- Right-hand wall of a palletizing robot's wrist. It hangs the tool's drive from the forearm.
- Datum: the wrist's pivot, a 40 mm pin; distances ahead and up. The inner face is 65 from the middle plane.
- Floor block: 80 to 240 ahead, 72 to 32 below. Its place must repeat when the wrist is rebuilt.
- Front cover: across the front at 240, from 72 below to 33 above.
- A levelling yoke turns on a pin with a 16 mm stem, 178 ahead and 169 up. Its legs run 2 outside a face 90 from the middle plane. Its crossbar, 40 deep, passes 112 from that pin, joins the legs with inner corners of radius 45, and at full height lies behind it and 11 degrees below level. If the robot's two slides run on and press their buffers right in, it dips to 19 degrees, and must still pass.
- Loads: about 3 kN at the pivot and 0.2 kN at the yoke pin; 1 kN sideways at the flange, 152 below the pivot.
- 60 a year.

The faces at 65 and 90 leave 25 mm, and I use it all, in 6061-T6 plate. That stiffens the wall against the sideways load and gives the pins long bores. The blank is plasma-cut large, then milled round and bored.

The outline joins three places: a nose of 42 radius round the pivot, an ear of 26 round the yoke pin, and a straight foot along the floor block.

The rear edge needs care. Drawn straight from nose to ear, it would touch the crossbar's rounded corner at full height. So the edge is cut in to pass only 2 behind the yoke pin's axis, and the ear stands out from it. The corner dips in behind with about 15 to spare. At 19 degrees, with the buffers pressed right in, it would strike a sharp outer arris on this edge by about 1. So that arris has a chamfer of 5 along the straight from nose to ear, which leaves nearly 2 free. The yoke's other corner dips behind the left wall in the same way, and I ask that wall's designer for the same chamfer.

Four M8 screws with sunk heads hold the floor block. A dowel hole near the pivot and a smaller one for a diamond pin, both blind from inside, fix its place. The front edge has three M6 threads for the cover.

The model, in CadQuery:

```python
"""Right wrist side. The pivot's axis is at x = y = 0; x runs backward, y up, and the outer face lies on z = 0."""

import math
import cadquery as cq


def along(point, length, angle):
    return point[0] + length * math.cos(math.radians(angle)), point[1] + length * math.sin(math.radians(angle))


def bearing_of(a, b):
    return math.degrees(math.atan2(b[1] - a[1], b[0] - a[0]))


def grid(xs, ys):
    return [(x, y) for x in xs for y in ys]


def pair(half, middle=0):
    return middle - half, middle + half


def row(pitch, count, middle=0):
    return [middle + pitch * (k - (count - 1) / 2) for k in range(count)]


def tangent(centre, r, point, side):
    """Where a line from the point touches the circle."""
    return along(centre, r, bearing_of(centre, point) + side * math.degrees(math.acos(r / math.dist(centre, point))))


PITCH = {3: 0.5, 4: 0.7, 5: 0.8, 6: 1, 8: 1.25, 10: 1.5, 12: 1.75, 16: 2, 20: 2.5}
CLEAR = {3: 3.4, 4: 4.5, 5: 5.5, 6: 6.6, 8: 9, 10: 11, 12: 13.5, 16: 17.5, 20: 22}
SINK = {4: 8, 5: 10, 6: 11, 8: 15, 10: 18, 12: 20}
LEAD_IN = 0.5  # chamfer at bores, spigots and pins
DIAMOND_HOLE = 8
FRONT_CRANK = along((0, 0), 245, 136.5)
TOOL_AHEAD = 160
TUBE = 130
CHEEK_T = 25
PIN = 40
YOKE_STEM = 16
TOOL_DROP = 152
FLOOR_Z = 80
FLOOR_L = 160
WRIST_FRONT = TOOL_AHEAD + FLOOR_L / 2
WRIST_FRONT_H = 105
WRIST_NOSE = 42
WRIST_EAR = 26
WRIST_NECK = 2
WRIST_BEVEL = 5  # on the outer rear arris, for the yoke's corner when the buffers are pressed right in
WRIST_SCREWS, FRONT_SCREWS = row(42, 4), grid(pair(TUBE / 2 + CHEEK_T / 2), (12, 52, 92))
WRIST_SCREW_Z = 28
WRIST_DOWELS, WRIST_DOWEL_Z = pair(42), 12  # blind, from inside


def under(z=0):
    """A face that looks down; its second coordinate runs along -y."""
    return cq.Workplane(cq.Plane((0, 0, z), (1, 0, 0), (0, 0, -1)))


def drill(body, face, spots, d, depth):
    return body.copyWorkplane(face).pushPoints(spots).hole(d, depth)


def tap(body, face, spots, m, depth):
    """A blind thread, with its core drilled three pitches deeper."""
    body = drill(body, face, spots, m, depth)
    return drill(body, face, spots, round(m - PITCH[m] + 0.01, 1), depth + 3 * PITCH[m])


def locator_holes(body, face, spots, depth):
    """Reamed, for a dowel and for a diamond pin's head."""
    for spot, d in zip(spots, (10, DIAMOND_HOLE)):
        body = drill(body, face, [spot], d, depth)
    return body


def bore(body, face, spots, d):
    return body.copyWorkplane(face).pushPoints(spots).cskHole(d, d + 2 * LEAD_IN, 90)


WRIST_LOW = FLOOR_Z - TOOL_DROP

g, front, heel = FRONT_CRANK, (-WRIST_FRONT, WRIST_LOW + WRIST_FRONT_H), (-72, WRIST_LOW)
slope = bearing_of((0, 0), g) - math.degrees(math.acos((WRIST_NOSE - WRIST_NECK) / math.hypot(*g)))
outer, inner = under(), cq.Workplane("XY", origin=(0, 0, CHEEK_T))
flip = lambda spots: [(x, -y) for x, y in spots]

ear_foot = along(g, WRIST_EAR, slope - math.degrees(math.acos(WRIST_NECK / WRIST_EAR)))
side = (
    cq.Workplane("XY")
    .moveTo(-WRIST_FRONT, WRIST_LOW)
    .lineTo(*heel)
    .lineTo(*tangent((0, 0), WRIST_NOSE, heel, 1))
    .threePointArc((WRIST_NOSE, 0), along((0, 0), WRIST_NOSE, slope))
    .lineTo(*ear_foot)
    .threePointArc(along(g, WRIST_EAR, slope), tangent(g, WRIST_EAR, front, -1))
    .lineTo(*front)
    .close()
    .extrude(CHEEK_T)
)
# the yoke dips behind the ear at full height
side = side.edges("|Z").edges(cq.selectors.NearestToPointSelector((*ear_foot, CHEEK_T / 2))).fillet(30)

start, end = along(along(g, WRIST_NECK, slope), 50, slope - 90), along((0, 0), WRIST_NOSE, slope)  # of the bevel: clear of the ear's fillet, and where the nose begins
arris = cq.Plane((*start, 0), (*along((0, 0), 1, slope), 0), (*along((0, 0), 1, slope - 90), 0))
side = side.cut(
    cq.Workplane(arris)
    .polyline([(-WRIST_BEVEL - 1, -1), (1, -1), (1, WRIST_BEVEL + 1)])
    .close()
    .extrude(math.dist(start, end) + 25)  # it runs out round the nose
)

side = bore(side, outer, [(0, 0)], PIN)
side = bore(side, outer, flip([g]), YOKE_STEM)
side = (
    side.copyWorkplane(outer)
    .pushPoints(flip(grid([x - TOOL_AHEAD for x in WRIST_SCREWS], [WRIST_LOW + WRIST_SCREW_Z])))
    .cboreHole(CLEAR[8], SINK[8], 8 + 1)
)
side = locator_holes(side, inner, grid([x - TOOL_AHEAD for x in WRIST_DOWELS[::-1]], [WRIST_LOW + WRIST_DOWEL_Z]), 14)
front_face = cq.Workplane(cq.Plane((-WRIST_FRONT, WRIST_LOW, CHEEK_T / 2), (0, 1, 0), (-1, 0, 0)))
side = tap(side, front_face, grid([z for y, z in FRONT_SCREWS if y > 0], [0]), 6, 14)

result = side
```
